In three slewing joints of an X-ray system, a welded housing must be bolted to the ring gear that turns it. This part is the housing's end. Datum: the joint's axis and the gear's face.

- Gear: flat face, bore 312 mm, twelve M12 screws on a 350 mm circle, the first at 15°. The housing must run true with that bore.
- Housing: two upright plates 19 mm thick, outer faces 215 mm apart, welded to the side away from the gear.
- Four M5 posts for a cover at ±80 mm along those plates and ±140 mm across them.
- A cable bundle passes through the middle and needs 160 mm. In two of the joints a servomotor 60 mm square stands there too, beside a narrower bundle, and reaches 89.3 mm from the axis.
- Load: 1.9 kN m of tilt, and 2.0 kN m of torque when the brake holds.
- In one of the joints it is fitted through a cover's opening 392 mm across.
- Needed: 360 a year.

Welding pulls a plate out of flat, and the gear needs a flat, centred face. So the part is a 19 mm disc of S355, 380 mm across, plasma cut and drilled. Its gear face is milled only once the housing is welded.

The cut is 1 mm deep outside a radius of 155.98 mm. What remains inside is a spigot that enters the 312 mm bore with 0.02 mm of play all round and centres the housing.

Twelve 13.5 mm holes take the M12 screws. The tilt puts 4 × 1,900 / (12 × 0.35) = 1.8 kN on the most loaded screw, and the torque 2,000 / (12 × 0.175) = 950 N on each, both small for M12. A bore of 180 mm would be ample for the cables but would clear the servomotor by only 0.7 mm. Plasma cutting and welding can stray by more than that, so the bore is 186 mm, which leaves 3.7 mm. It runs up to 4.5 mm under each of the housing's plates, so their inner welds, whose 5 mm legs need some of the disc beside the plate, stop for 82 mm there; the outer ones run through. The motor's side also stands only 0.9 mm from one of those plates, which no bore can cure: the plate's designer is asked for a pocket 3 mm deep behind the motor, milled before welding. Four tapped M5 holes hold the cover posts, and four plain 6.6 mm holes hold the plate down during machining.

The part in build123d (millimetres):

```python
"""Flange. z = 0 is the spigot's end, 1 mm inside the gear; the gear's face is at z = 1, and the housing is on top. x runs along the housing's plates."""

import math
from build123d import *

T19 = 19.05
SEAT = 1
CLEAR = {3: 3.4, 4: 4.5, 5: 5.5, 6: 6.6, 8: 9, 12: 13.5}


def polar(r, angle, x=0, y=0):
    return x + r * math.cos(math.radians(angle)), y + r * math.sin(math.radians(angle))


def circle(r, count):
    return [polar(r, (k + 0.5) * 360 / count) for k in range(count)]


def grid(dx, dy, x=0, y=0):
    return [(x + i * dx, y + j * dy) for i in (-1, 1) for j in (-1, 1)]


RING_R = 190
GEAR_BORE = 156
PILOT_PLAY = 0.02
OUTER_BOLTS = circle(175, 12)
CABLE_BORE = 93                                # the servomotor reaches 89.3
FLANGE_CLAMPS = circle(115, 4)
HOLD_DOWN = 6.6
FLANGE_POSTS = grid(80, 140)
FLIP = Rot(180, 0, 0)


def outline(corners, inset=0):
    """The face inside a polygon of corners (x, y) or (x, y, radius), moved in by inset."""
    points = [Vector(c[0], c[1]) for c in corners]
    hand = math.copysign(1, sum(a.cross(b).Z for a, b in zip(points, points[1:] + points[:1])))
    bends = []
    for k, corner in enumerate(corners):
        into, out = (points[k] - points[k - 1]).normalized(), (points[(k + 1) % len(points)] - points[k]).normalized()
        turn = math.atan2(into.cross(out).Z, into.dot(out))
        inward = Vector(0, 0, hand).cross(into + out).normalized()
        apex, side = points[k] + inward * (inset / math.cos(turn / 2)), math.copysign(1, turn * hand)
        radius = corner[2] - side * inset if len(corner) > 2 and corner[2] else 0
        run, rise = radius * math.tan(abs(turn) / 2), radius * (1 / math.cos(turn / 2) - 1)
        bends.append((apex - into * run, apex + inward * side * rise, apex + out * run))
    edges = []
    for before, bend in zip(bends[-1:] + bends, bends):
        if (bend[0] - before[2]).length > 1e-4:
            edges.append(Edge.make_line(before[2], bend[0]))
        if (bend[2] - bend[0]).length > 1e-4:
            edges.append(Edge.make_three_point_arc(*bend))
    face = Face(Wire(edges))
    return face if face.normal_at().Z > 0 else -face


def disc(radius, x=0, y=0):
    return Face(Wire.make_circle(radius, Plane((x, y, 0))))


def prism(corners, z0, z1):
    return Solid.extrude(Pos(0, 0, z0) * (corners if isinstance(corners, Face) else outline(corners)), (0, 0, z1 - z0))


def cut(tool, face=Pos(), points=((0, 0),)):
    with Locations(*[face * Pos(*p) for p in points]):
        add(tool, mode=Mode.SUBTRACT)


def drill(face, points, d, depth):
    """Holes from a face inward. Those of 5 mm are tapped M5, drawn at the thread's outside diameter."""
    cut(prism(disc(d / 2), -depth, 0), face, points)


def recess(face, inner, outer, depth=SEAT):
    """A round seat between two radii."""
    cut(prism((disc(outer) - disc(inner)).face(), -depth, 0), face)


def top(z):
    return Pos(0, 0, z)


def under(z=0):
    """A face that looks down, with y of its points turned over."""
    return Pos(0, 0, z) * FLIP


with BuildPart() as part:
    extrude(disc(RING_R) - disc(CABLE_BORE), T19)
    drill(top(T19), OUTER_BOLTS, CLEAR[12], T19)
    drill(top(T19), FLANGE_POSTS, 5, T19)
    drill(top(T19), FLANGE_CLAMPS, HOLD_DOWN, T19)
    recess(under(), GEAR_BORE - PILOT_PLAY, RING_R + 2)

result = part.part
```
